- Where it goes: on the earthed steel floor of a mains unit, under a power board and two small supplies.
- What it does: stops a dropped screw or loose strand from bridging live solder pins and the floor. The pins end 7.1 mm above the floor; the boards' fixing screws are 8.4 mm long with their heads.
- Datum: centre of the power board, 300 × 135 mm; y toward the rear.
- Its metal standoffs, 4.2 mm across, rise from the floor at y = −62.5: x = 0, ±60, ±115; y = −1: x = ±36; y = 17.5: x = ±123; y = 62.5: x = ±41, ±123.
- The supplies are 70 × 40 mm, centred at (−195, −47.5) and (−195, 2.5). Each has four such standoffs at ±31.5, ±16.5 from its centre.
- A heat sink stands at y = −72.5, and cable mounts begin at y = 74.7.
- 230 V, air up to about 60 °C, flame-retardant.
- 2,000 a year.

An 8.4 mm screw on end can span the 7.1 mm from floor to pins, so the floor needs a solid barrier as well as the air gap. One sheet under all three boards leaves no seam between them.

Polycarbonate film of V0 grade, 0.5 mm thick, stands the heat and the voltage, and takes only a little of the gap: 6.6 mm remains under the pins. It comes with adhesive on its back and is cut on a steel-rule die, so it is flat, with round holes and 3 mm corners.

The sheet is 388 × 143 mm, centred at x = −40. It reaches 4 mm past the boards on their outer sides, and still ends 1 mm short of the heat sink and 3 mm short of the cable mounts.

It has 21 holes, one for each standoff. They are 5 mm across, 0.4 mm clear all round, so the standoffs locate the sheet as it is laid and little bare floor shows beside them.

CAD program (CadQuery, mm):

```python
"""Insulating sheet.

The origin is the middle of its underside, at x = -40 from the power board's centre.
POWER_AT, INSULATOR_AT and SUPPLIES count from the unit's middle (x) and the back of its front panel (y);
POWER_HOLES and SUPPLY_HOLES count from the centre of their own board.
"""

import cadquery as cq

SINK_X = 45
MODULE_PITCH = 60
FILM = 0.5
POWER_AT = (SINK_X, 243.5)
POWER_ROWS = {-62.5: (0, MODULE_PITCH, 115), -1: (36,), 17.5: (123,), 62.5: (41, 123)}  # to either side of the middle
POWER_HOLES = sorted({(side * x, y) for y, row in POWER_ROWS.items() for x in row for side in (-1, 1)})
INSULATOR_AT, INSULATOR, INSULATOR_R, INSULATOR_HOLE = (5, POWER_AT[1]), (388, 143), 3, 5
SUPPLY_X, SUPPLY_Y, SUPPLY_PITCH = -150, 221, 50  # middle of the pair
SUPPLIES = [(SUPPLY_X, SUPPLY_Y + side * SUPPLY_PITCH / 2) for side in (-1, 1)]
SUPPLY_PX = 63
SUPPLY_PY = 33
SUPPLY_HOLES = [(i * SUPPLY_PX / 2, j * SUPPLY_PY / 2) for j in (-1, 1) for i in (-1, 1)]


def around(middle, points):
    return [(middle[0] + x, middle[1] + y) for x, y in points]


MAINS_POSTS = around(POWER_AT, POWER_HOLES) + [p for at in SUPPLIES for p in around(at, SUPPLY_HOLES)]

sheet = (
    cq.Workplane("XY")
    .box(*INSULATOR, FILM, centered=(True, True, False))
    .edges("|Z")
    .fillet(INSULATOR_R)
    .faces(">Z")
    .workplane(origin=(0, 0, 0))
    .pushPoints(around((-INSULATOR_AT[0], -INSULATOR_AT[1]), MAINS_POSTS))
    .hole(INSULATOR_HOLE)
)

result = sheet
```
